The upper cross member over the front of a forest machine's hood.

- Datum: the machine's centre line, at the top of the two front posts.
- Posts: 50 wide and 40 deep, centred 275 to each side; the part lies on them, flush front and back.
- Steel strips for the side covers hang from its underside, from 322 to 534 on each side.
- The bodywork is 1,080 wide. The part, with 3 mm closing plates on its ends, must stay inside that.
- Load: a heavy branch or a man's weight, 1.5 kN, on either end.
- Branches brush along it all day and must not catch.
- Ten a year.

Each end overhangs its post by about 236 mm, so 1.5 kN gives at most 0.36 kNm. A square tube of 40 x 40 x 4, with its corners rounded, has a section modulus of 6.0 cm³, which makes 60 MPa. The 40 also matches the posts' depth, so front and back come out flush.

The ends are sawn at 45 degrees, falling outward. An upright end would give branches a corner to hook on; a sloping one lets them slide over. The long side lies underneath, because the cover strips need support out to 534. It is 1,071 long there, which reaches past the strips and leaves room for the closing plates within 1,080.

S355 tube is sawn and welded to the posts, then painted. It needs no holes, since the strips are welded to it as well.

The model, in FreeCAD:

```python
"""Top bar."""

import math
import FreeCAD as App
import Part
from FreeCAD import Vector

BAR = (40, 40, 4)
COVER = 3
FACE_HALF = 540


def tube(along, section, at=(0, 0)):
    w, h, wall = section
    length = along[1] - along[0]
    y, z = at[0] - w / 2, at[1] - h / 2
    outer = Part.makeBox(length, w, h, Vector(along[0], y, z))
    outer = outer.makeFillet(wall, [e for e in outer.Edges if e.BoundBox.XLength > length / 2])
    inner = Part.makeBox(length, w - 2 * wall, h - 2 * wall, Vector(along[0], y + wall, z + wall))
    return outer.cut(inner)


half = FACE_HALF
section = BAR

end, h = half - COVER * math.sqrt(2), section[1]
bar = tube((-end, end), section, (0, h / 2))
corners = [(-end, 0), (end, 0), (end - h, h), (h - end, h)]
points = [Vector(x, -h, z) for x, z in corners]
mitre = Part.Face(Part.makePolygon(points + points[:1])).extrude(Vector(0, 2 * h, 0))

result = bar.common(mitre).removeSplitter()
Part.show(result)
```
